- Keeps a drive tyre's spray off the electrics inside a robot's base.
- Datum: the wheel's axle at the tyre's mid-plane; x outboard, y rearward, z up.
- Tyre: 200 mm in diameter, 50 wide. It rises 21 mm on its suspension.
- Seats: a side rail, centre line x = 69.5 and outer face x = 82, runs fore and aft. A cross member, centre line y = -122.5, meets it in front. Both tops lie at z = 56, with M5 threaded inserts 1 mm proud.
- Inserts at (69.5, -122.5), (69.5, 122.5) and (-15, -122.5).
- The electrics begin at x = -111, above rail height. Cloth closes the outboard side.
- It carries no load but its own weight and shaking.
- The other wheel's seats are the mirror image.
- 40 a year.

Only water and grit load this part, so 1 mm aluminium is enough. It is laser cut and folded.

The shape is a hat over the tyre. Its walls stand 110 mm ahead of and behind the axle. Its top reaches at least 10 mm past the tyre on each side. The underside of the top lies 33.5 mm above the resting tyre, which leaves 12.5 mm when the wheel is fully up.

Spray thrown inboard would pass under a plain hat, so an apron hangs from the top's inner edge and ends 15 mm above the feet's seats. The outboard side needs none, as the cloth is there.

The feet widen outboard to reach the side rail and stop 2 mm short of its outer face. They have four 6 mm holes for three screws. With the fourth hole the same guard, turned half round, fits the other wheel.

CAD program (build123d, mm):

```python
"""Wheel guard. A hat over the tyre, with an apron toward the electrics at -x. Its feet reach out to the side rail, and the front one lies on the cross member. z = 0 lies under the feet, 57 mm above the axle."""

from build123d import *

BASE_W = 850
CLOTH = 0.5  # coated polyester
SKIRT_X = BASE_W / 2 - 2 * CLOTH
CASTOR_H = 128
CLEAR = {3: 3.4, 4: 4.5, 5: 5.5, 6: 6.6, 8: 9}  # clearance holes
RIVET_NUT = {5: (7, 10, 1, 13, 5.5), 6: (9, 13, 1.5, 15.5, 6.5)}  # hole, head, head height, length, thread
RIVET_HEAD = {d: row[2] for d, row in RIVET_NUT.items()}
TUBE = 25
PLATE_T, SHEET_T = 3, 2
FRAME_X = SKIRT_X - SHEET_T
RAIL_X = FRAME_X - TUBE / 2
LOW_Z = CASTOR_H + PLATE_T + TUBE / 2
LOW_TOP = LOW_Z + TUBE / 2
BEARER_Y = -122.5
TRACK = 680
WHEEL_D = 200
AXLE_Z = WHEEL_D / 2
WHEEL_GUARD_T, WHEEL_GUARD_W, WHEEL_GUARD_GAP, WHEEL_GUARD_RISE = 1, 70, 10, 34
WHEEL_GUARD_APRON, GUARD_SCREW_X = 62, 325
SIDES = (-1, 1)


def folded(points, t, r):
    """Section of sheet t thick along a middle line, with inside bend radius r."""
    with BuildSketch() as section:
        with BuildLine():
            FilletPolyline(*points, radius=r + t / 2)
        trace(line_width=t)
    return section.sketch


def outline(points):
    with BuildSketch() as shape:
        with BuildLine():
            Polyline(*points, close=True)
        make_face()
    return shape.sketch


WHEEL_GUARD_Z = LOW_TOP + RIVET_HEAD[5]  # under its feet

t, half = WHEEL_GUARD_T, WHEEL_GUARD_W / 2
wall, top, foot = WHEEL_D / 2 + WHEEL_GUARD_GAP, AXLE_Z + WHEEL_D / 2 + WHEEL_GUARD_RISE - WHEEL_GUARD_Z, TUBE / 2 - BEARER_Y - 2
toe = FRAME_X - TRACK / 2 - 2
with BuildPart() as guard:
    hat = folded([(-foot, t / 2), (-wall, t / 2), (-wall, top), (wall, top), (wall, t / 2), (foot, t / 2)], t, t)
    extrude(Plane.YZ * hat, amount=toe, both=True)
    side = outline([(-half, -t), (toe, -t), (toe, 8 * t), (half, top - 8 * t), (half, top + t), (-half, top + t)])
    extrude(Plane.XZ * side, amount=foot, both=True, mode=Mode.INTERSECT)
    extrude(Plane.XZ * folded([(1 - half, top), (-half - 3 * t, top), (-half - 3 * t, top - WHEEL_GUARD_APRON)], t, t), amount=wall - 3 * t, both=True)
    with Locations([(x - TRACK / 2, s * BEARER_Y, t) for x in (GUARD_SCREW_X, RAIL_X) for s in SIDES]):
        Hole(CLEAR[5] / 2 + 0.25, t + 1)

result = guard.part
```
